- Task: the loose frame of a table clamp that holds a kitchen machine down by its side plate.
- Datum: the side plate's outer face, and the table top.
- The plate is 1 mm thick with a 14 mm port, its centre 26 mm up. The frame hooks in there and bears on the port's lower edge. A cover 12 mm further out has a 17 mm hole.
- The machine's base reaches 20 mm out and the table's edge is 25 mm out. A crank sweeps past from 54 mm out.
- Table tops: 15 to 45 mm thick.
- An M8 wing screw pushes up from below. Its swivel pad is 24 mm wide and 8 mm high; the pad's face is 60 mm from the screw's hub.
- Force: up to 1200 N, hand-tight.
- Fitted and removed without tools. 100,000 a year.

A bent rod passes through the port and round the table's edge in one piece. The worst load is 1200 N at 35 mm from the back: 42 N m. In 12 mm rod that is 250 MPa, and about 320 MPa inside the bends: too much for mild steel but not for cold-drawn C45.

The upper arm reaches 40 mm from the back's axis, so its tip stands 8 mm inside the plate. The jaw below is tapped M8 at 35 mm, which puts the pad almost under the plate, so the clamp doesn't pull itself askew.

Arm and jaw are 92 mm apart between axes, 80 mm between faces. With this screw the pad closes on tops of 13 to 53 mm. Both bends have a 20 mm radius, over 1.5 rod diameters, and pass clear of the base; the back stays well inside the crank's sweep.

After bending it is drilled, tapped and nickelled. The ends are chamfered 0.5 mm.

CAD program (CadQuery, mm):

```python
"""Clamp frame. Its back lies along x; the jaw at -x is tapped for the wing screw.

In use +x is up and +y points into the machine. The origin, where the axes of arm and back cross,
is then 25 mm above the table top and 31 mm out from the side plate's outer face.
"""

import cadquery as cq

CLAMP_D = 12
CLAMP_R = 20
CLAMP_H = 92
CLAMP_ARM = 40
CLAMP_JAW = 45
CLAMP_REACH = 35
WING_THREAD = 8

path = (
    cq.Workplane("XY")
    .moveTo(0, CLAMP_ARM)
    .lineTo(0, CLAMP_R)
    .tangentArcPoint((-CLAMP_R, 0), relative=False)
    .lineTo(-CLAMP_H + CLAMP_R, 0)
    .tangentArcPoint((-CLAMP_H, CLAMP_R), relative=False)
    .lineTo(-CLAMP_H, CLAMP_JAW)
)

frame = (
    cq.Workplane("XZ", origin=(0, CLAMP_ARM, 0))
    .circle(CLAMP_D / 2)
    .sweep(path)
    .faces("|Y")
    .edges()
    .chamfer(0.5)
)

wing_hole = (
    cq.Workplane("YZ", origin=(-CLAMP_H, CLAMP_REACH, 0))
    .circle(WING_THREAD / 2)
    .extrude(CLAMP_D, both=True)
)

result = frame.cut(wing_hole)
```
